Please design the body of an 80 mm servo motor, 30,000 a year. It bolts to a machine plate, holds the stator and front bearing, and carries heat to the plate. Depths run rearward from the flange face.

- Plate: Ø70 h7 spigot, 3 high; four M6 screws with Ø12 washers on Ø90 at 45°, put in from behind an 80 mm square flange.
- Seal carrier on the spigot face: three M3 on Ø50, one at the top.
- Bearing 20 × 37 × 9, from 2 to 11, bonded, with a DIN 472 circlip in front; 366 N radial.
- Stator core Ø74.1 js6, from 23 to 83, entering from the rear; 5.7 N·m. Its end insulation is a hollow Ø71 rim that starts at 11; inside Ø50 the stator starts at 14.
- Rear shield at 104: Ø75 register, 3 long; four M4 at ±35.5 across, ±24.5 up.

The case reaches 100 °C. Tools may have two side slides at most.

Heat must reach the plate and the front must not leak, so flange and body are one A380 die casting. The seats are turned afterwards.

The stator seat is Ø74 JS7, at least 0.075 mm tight. At 100 °C the aluminium outgrows the steel by about 0.06 mm. The 0.015 mm left in a wall of about 3 mm still gives about 1.2 MPa, enough for tens of N·m against 5.7.

The bearing seat is Ø37.02, to leave room for the bonding compound. It ends at a Ø33 shoulder, and the circlip groove is Ø39 × 1.6.

Behind the 7 mm flange the corners are cut back to 6.3 mm from each screw axis, which gives a washer of 6 mm radius its room. The recesses open sideways, so two slides form all four.

Three pockets in the spigot face bring an 8 mm thick front wall down to about 3 mm. The M3 holes stand in the webs between them. The inside has 0.55° of draft toward the front.

CAD program (build123d, mm):

```python
"""Housing."""

from math import cos, radians, sin, sqrt, tan
from build123d import *

FRAME, SIDE_R, STOCK = 80, 500, 0.5
AXIS_H = FRAME / 2
FLANGE_T, FLANGE_CORNER = 7, 34.7
SPIGOT_D, SPIGOT_H, BOLT_CIRCLE, BOLT_HOLE, BOLT_MOUTH = 70, 3, 90, 6.6, 8  # servo 80 flange
POCKET_IN, POCKET_OUT, POCKET_SPAN, POCKET_DEPTH, FRONT_HOLE_R = 21.5, 31, 100, 5, 25
HOUSING_L, RAMP_AT, RAMP_ANGLE = 104, 23, 35
NECK = (22, [(25.4, 37.7), (25.9, 30.2), (30.2, 25.9), (38, 25.3)], 22)
WAIST, WAIST_END = (22, [(25.4, 37.7), (25.6, 29.1), (29.1, 25.6), (38, 25.3)], 22), 16  # room for ISO 7089 M6 washers
RIBBED = (22, [(25.4, 37.7), (25.8, 31.7), (28.5, 29), (38.2, 28.2)], 26.3)
HOUSING_FLUTES = [(28.4, 17.2, 6), (17.2, 30.2, 5)]  # x, y and radius of what cores out a corner
SHIELD_SCREWS = GridLocations(71, 49, 2, 2).local_locations
BOLTS = PolarLocations(BOLT_CIRCLE / 2, 4, 45).local_locations
FRONT_HOLES = PolarLocations(FRONT_HOLE_R, 3, 90).local_locations
PITCH = {2: 0.4, 3: 0.5, 4: 0.7, 5: 0.8}
FRONT_TAP = (3, 5)
HOUSING_TAP = (4, 10)
FRONT_BEARING, FRONT_AT = (20, 37, 9), 2  # 6904, so far back that its circlip lies behind the shaft's shoulder
CLIP_GROOVE_D = 39
CLIP_GROOVE_W = 1.6
FRONT_WALL, LIP_D, LIP_END, FRONT_HUB_D, FRONT_HUB_CHAMFER, SEAT_PLAY = 5, 33, 13, 44, 1.5, 0.02
REGISTER_D = 75
STACK_AT = 23
STACK_L = 60
STATOR_D = 74
STACK_END = STACK_AT + STACK_L
FRONT_END = FRONT_AT + FRONT_BEARING[2]
SPIGOT = [(SPIGOT_D / 2 - 0.6, -SPIGOT_H), (SPIGOT_D / 2, 0.6 - SPIGOT_H), (SPIGOT_D / 2, 0)]
FRONT_SEAT_R = (FRONT_BEARING[1] + SEAT_PLAY) / 2
FRONT_SEAT = [(FRONT_SEAT_R + 0.6, -SPIGOT_H), (FRONT_SEAT_R, 0.6 - SPIGOT_H), (FRONT_SEAT_R, FRONT_END), (LIP_D / 2, FRONT_END), (LIP_D / 2, LIP_END + 1)]
STATOR_SEAT = [(REGISTER_D / 2 + 0.3, HOUSING_L), (REGISTER_D / 2, HOUSING_L - 0.5), (REGISTER_D / 2, STACK_END + 2),
               (STATOR_D / 2, STACK_END), (STATOR_D / 2, STACK_AT)]
UP = (Align.CENTER, Align.CENTER, Align.MIN)


def polar(r, angle):
    return r * cos(radians(angle)), r * sin(radians(angle))


def section(top, between, side):
    """The body's outline: four slightly crowned sides, joined by four like corners."""
    crown = lambda t: AXIS_H - SIDE_R + sqrt(SIDE_R**2 - t**2)
    with BuildSketch() as outline:
        with BuildLine():
            for s in (1, -1):
                ThreePointArc((-top, s * crown(top)), (0, s * AXIS_H), (top, s * crown(top)))
                ThreePointArc((s * crown(side), -side), (s * AXIS_H, 0), (s * crown(side), side))
                for t in (1, -1):
                    Polyline([(s * x, t * y) for x, y in [(top, crown(top)), *between, (crown(side), side)]])
        make_face()
        if between:
            fillet([v for v in outline.vertices() if abs(v.X) > top + 1 and abs(v.Y) > side + 1], 1.5)
    return outline.sketch


def sector(inner, outer, span, corner=0):
    """Part of a ring, centred on +x."""
    with BuildSketch() as shape:
        Circle(outer)
        Circle(inner, mode=Mode.SUBTRACT)
        Polygon((0, 0), polar(2 * outer, -span / 2), polar(2 * outer, span / 2), align=None, mode=Mode.INTERSECT)
        if corner:
            fillet(shape.vertices(), corner)
    return shape.sketch


def turned(contour):
    """The solid between a contour and the z axis."""
    with BuildPart() as solid:
        with BuildSketch(Plane.XZ):
            Polygon((0, contour[0][1]), *contour, (0, contour[-1][1]), align=None)
        revolve(axis=Axis.Z)
    return solid.part


def drafted(d, start, end, draft):
    """A round boss or core, d across at start, that narrows toward end."""
    return turned([(d / 2, start), (d / 2 - abs(end - start) * tan(radians(draft)), end)])


def tapered(outline, start, end, angle):
    """An outline drawn from z = start to end, narrowing by its draft."""
    way = Plane((0, 0, start), z_dir=(0, 0, end - start))
    with BuildPart() as solid:
        with BuildSketch(Plane.XY.offset(start)):
            add(outline)
        extrude(amount=abs(end - start), dir=way.z_dir)
        draft(solid.faces().filter_by(Axis.Z, reverse=True), way, angle)
    return solid.part


def fluted(d, flutes, bosses=()):
    """A round room with flutes toward the body's corners, and with bosses on its wall."""
    with BuildSketch() as room:
        Circle(d / 2)
        for x, y, r in flutes:
            with GridLocations(2 * x, 2 * y, 2, 2):
                Circle(r)
        for at in bosses:
            SlotCenterPoint(at.position * 1.5, at.position, 6.6, mode=Mode.SUBTRACT)
        fillet([v for v in room.vertices() if abs(Vector(v).length - d / 2) < 0.001 and abs(v.Y) > 1], 0.8)
    return room.sketch


def edges_at(part, z):
    return part.edges().filter_by_position(Axis.Z, z - 0.01, z + 0.01)


def tapped(d, depth, mouth=0):
    """A blind tapped hole from z = 0 down, with its countersink and drill point."""
    core, drilled, top = (d - PITCH[d]) / 2, depth + 3 * PITCH[d], (mouth or d + 0.3) / 2
    with BuildPart() as hole:
        with BuildSketch(Plane.XZ):
            Polygon((0, 0), (top, 0), (d / 2, d / 2 - top), (d / 2, -depth), (core, -depth), (core, -drilled),
                    (0, -drilled - core / tan(radians(70))), align=None)
        revolve(axis=Axis.Z)
    return hole.part


def housing_casting():
    with BuildPart() as casting:
        with BuildSketch(Plane.XY.offset(-STOCK)):
            add(section(FLANGE_CORNER, [], FLANGE_CORNER))
        extrude(amount=FLANGE_T + 2)
        chamfer(casting.edges().group_by(Axis.Z)[0], STOCK + 0.5)
        with BuildSketch(Plane.XY.offset(RAMP_AT - 1)):
            add(section(*RIBBED))
        extrude(amount=HOUSING_L + STOCK - RAMP_AT + 1)
        with BuildSketch(Plane.YZ):  # room for the mounting screws, between the flange's drafted back and the ribs' ramps
            Polygon((0, FLANGE_T + 0.4), (FRAME, FLANGE_T - 0.4), (FRAME, RAMP_AT + FRAME * tan(radians(RAMP_ANGLE))), (0, RAMP_AT), align=None)
            mirror(about=Plane.YZ)
        extrude(amount=FRAME, both=True, mode=Mode.SUBTRACT)
        for start, corner in ((FLANGE_T - 1, WAIST), (WAIST_END, NECK)):
            with BuildSketch(Plane.XY.offset(start)):
                add(section(*corner))
            extrude(amount=HOUSING_L / 2)
        add(drafted(SPIGOT_D + 2 * STOCK, 0, -SPIGOT_H - STOCK, 2))
        with BuildSketch(Plane.XY.offset(-SPIGOT_H - STOCK)):
            with PolarLocations(0, 3, 30):
                add(sector(POCKET_IN, POCKET_OUT, POCKET_SPAN, 3))
        extrude(amount=POCKET_DEPTH + STOCK, taper=4, mode=Mode.SUBTRACT)
        fillet(edges_at(casting, POCKET_DEPTH - SPIGOT_H), 0.8)
        add(tapered(fluted(STATOR_D - 0.05, HOUSING_FLUTES), HOUSING_L + STOCK, FRONT_WALL, 0.55), mode=Mode.SUBTRACT)
        add(drafted(FRONT_HUB_D, FRONT_WALL, LIP_END, 5))
        chamfer(edges_at(casting, LIP_END), FRONT_HUB_CHAMFER)
        fillet(edges_at(casting, FRONT_WALL), 1)
        add(drafted(FRONT_BEARING[1] - STOCK, -SPIGOT_H - STOCK, FRONT_END - STOCK, 2), mode=Mode.SUBTRACT)
        add(drafted(LIP_D - STOCK, FRONT_END - STOCK, LIP_END, 4), mode=Mode.SUBTRACT)
    return casting.part


with BuildPart() as housing:
    add(housing_casting())
    add(turned([*SPIGOT, (FRAME, 0), (FRAME, HOUSING_L)]), mode=Mode.INTERSECT)
    add([turned(FRONT_SEAT), turned(STATOR_SEAT)], mode=Mode.SUBTRACT)
    with Locations((0, 0, FRONT_AT - CLIP_GROOVE_W)):
        Cylinder(CLIP_GROOVE_D / 2, CLIP_GROOVE_W, align=UP, mode=Mode.SUBTRACT)
    with Locations([at * Rot(180, 0, 0) for at in BOLTS]):
        CounterSinkHole(BOLT_HOLE / 2, BOLT_MOUTH / 2, FLANGE_T + 1, 90)
    with Locations([Pos(0, 0, -SPIGOT_H) * at * Rot(180, 0, 0) for at in FRONT_HOLES]):
        add(tapped(*FRONT_TAP), mode=Mode.SUBTRACT)
    with Locations([Pos(0, 0, HOUSING_L) * at for at in SHIELD_SCREWS]):
        add(tapped(*HOUSING_TAP), mode=Mode.SUBTRACT)

result = housing.part
```
